- Carries a drone's camera turret, instruments, radio and video transmitter beneath two rails.
- Datum: the turret's vertical axis; x forward, y left, in mm.
- Hangs from four rubber mounts with M3 threads at (−41, ±60) and (39, ±60).
- Two bars under it hold the turret by M3 screws at (±28, ±50).
- Radio on top: M3 at (−16, −62) and (8, −62). Video transmitter on top, 26 × 84 mm: M3 at (−64, ±32).
- The turret's slip ring, 24 mm across, stands up through the plate on the axis. A motor lead comes up at (−34, 0).
- Load: 3.3 kg in a 2 g landing, or 65 N, through the bars.
- 60 a year; outdoors, with steady vibration. Keep it light.

Everything here bolts to one plane, so a flat plate does the job. I rout and drill it from 2.5 mm phenolic laminate sheet; at 60 a year that needs no tool beyond a program.

The outline is 158 × 136 mm, with all four corners cut back, the front ones further. A 96 × 60 mm opening in the middle lets the slip ring and the leads through, and saves weight. Its corners are rounded to 14 mm.

The load takes a short way. Each bar screw lies within 17 mm of a rubber mount. A quarter of 65 N over 16.4 mm gives 0.27 N m, and across the 38 mm side strip that is 7 MPa. The thickness therefore serves stiffness and screw bearing more than strength.

All screw holes are 3.4 mm, clear for M3, since every thread is in a neighbour.

The part in CadQuery (millimetres):

```python
"""Payload plate. The turret's axis stands at x = 199, y = 0, and the underside lies on z = 0."""

import cadquery as cq

CLEAR = {2: 2.4, 2.5: 2.9, 3: 3.4, 4: 4.5, 5: 5.5, 6: 6.6}  # clearance holes
SIDES = (-1, 1)
DECK_T = 2.5
RAIL_Y = 60
CARRIERS = [(x, side * RAIL_Y) for x in (158, 238) for side in SIDES]
PAYLOAD_X = (118, 276)
PAYLOAD_Y = 68
BALL = (199, 0, 212)
BAR_W = 8
BAR_TOP_X = 28
BASE_W = 92
RADIO = (195, -63)
VIDEO_LINK = (135, 0)


def both_sides(half):
    return half + [(x, -y) for x, y in reversed(half)]


def grid(length, width, x=0, y=0):
    return [(x + i * length / 2, y + j * width / 2) for i in SIDES for j in SIDES]


BAR_HOLES = grid(2 * BAR_TOP_X, BASE_W + BAR_W, BALL[0])
UNIT_HOLES = {"Radio": [(side * 12, 1) for side in SIDES], "Video link": [(0, side * 32) for side in SIDES]}


def floor_holes(name, x, y):
    return [(x + i, y + j) for i, j in UNIT_HOLES[name]]


window = (
    cq.Workplane("XY")
    .center(BALL[0] + 10, 0)
    .rect(96, 60)
    .extrude(DECK_T)
    .edges("|Z")
    .fillet(14)
)

plate = (
    cq.Workplane("XY")
    .polyline(both_sides([(PAYLOAD_X[0], PAYLOAD_Y - 14), (PAYLOAD_X[0] + 8, PAYLOAD_Y), (PAYLOAD_X[1] - 20, PAYLOAD_Y), (PAYLOAD_X[1], PAYLOAD_Y - 24)]))
    .close()
    .extrude(DECK_T)
    .edges("|Z")
    .fillet(5)
    .cut(window)
    .faces(">Z")
    .workplane(origin=(0, 0, DECK_T))
    .pushPoints([*CARRIERS, *BAR_HOLES, *floor_holes("Radio", *RADIO), *floor_holes("Video link", *VIDEO_LINK)])
    .hole(CLEAR[3])
)

result = plate
```
